This ring nut holds a press ram in its carrier, and it is also what strikes the front end stop. z = 0 is the front face of the ram's collar, forward positive.

- Ram: collar 68 mm in diameter; ahead of it a chromed rod of 62.91 mm that must not be touched.
- Carrier: internal M75 x 1.5 thread from z = 2.5 to its end face at z = 16.
- Clamp the collar with 27 kN, which takes 250 N m.
- Tube: all of this travels in an 88 mm bore.
- End stop: a polyurethane ring, 66 to 82 mm in diameter. The nut must meet it with a flat face at z = 25, with up to 25 kN.
- It works in grease, and 200 are made a year.

The nut must press on the collar and nowhere else. Its threaded nose is therefore 17 mm long, so the flange ahead of it stays 1 mm clear of the carrier's end and all the clamp force reaches the collar.

C45 is strong enough. The smallest area is where it bears on the collar, a ring 68 mm outside and 64.5 inside, or 361 mm². Clamp and end stop together press there with at most 52,000 / 361 = 144 MPa.

The bore leaves 0.3 mm round the chrome. Thread, bore and clamping face are turned in one set-up, so the face is square to the thread and does not tilt the ram.

The flange is 86 mm in diameter, 1 mm clear of the tube's bore all round, and covers nearly all of the end stop. Four milled flats, 80 mm across, take the spanner for 250 N m. The nut is blackened.

The part in CadQuery (millimetres):

```python
"""Ram nut. It passes over the ram and clamps its collar in the carrier; its front face meets the bumper."""

import cadquery as cq

EDGE = 0.5
RAM_THREAD = 75
RAM_THREAD_DEPTH = 1.2
RAM_RELIEF_W = 3.5
RAM_NUT_D, RAM_NUT_FLATS, RAM_NUT_BORE, RAM_NUT_NOSE, RAM_NUT_L = 86, 80, 63.5, 17, 25

collar = (
    cq.Workplane("XY", origin=(0, 0, RAM_NUT_NOSE))
    .circle(RAM_NUT_D / 2)
    .extrude(RAM_NUT_L - RAM_NUT_NOSE)
    .edges("%CIRCLE")
    .chamfer(EDGE)
    .intersect(cq.Workplane("XY").box(RAM_NUT_FLATS, RAM_NUT_FLATS, 2 * RAM_NUT_L))
)

nut = (
    cq.Workplane("XY")
    .circle(RAM_THREAD / 2)
    .extrude(RAM_NUT_NOSE - RAM_RELIEF_W)
    .faces("<Z")
    .edges()
    .chamfer(RAM_THREAD_DEPTH)
    .faces(">Z")
    .workplane()
    .circle(RAM_THREAD / 2 - RAM_THREAD_DEPTH)
    .extrude(RAM_RELIEF_W)
    .union(collar)
    .faces(">Z")
    .workplane(origin=(0, 0, RAM_NUT_L))
    .hole(RAM_NUT_BORE)
    .edges("%CIRCLE")
    .edges(cq.selectors.RadiusNthSelector(0))
    .chamfer(EDGE)
)

result = nut
```
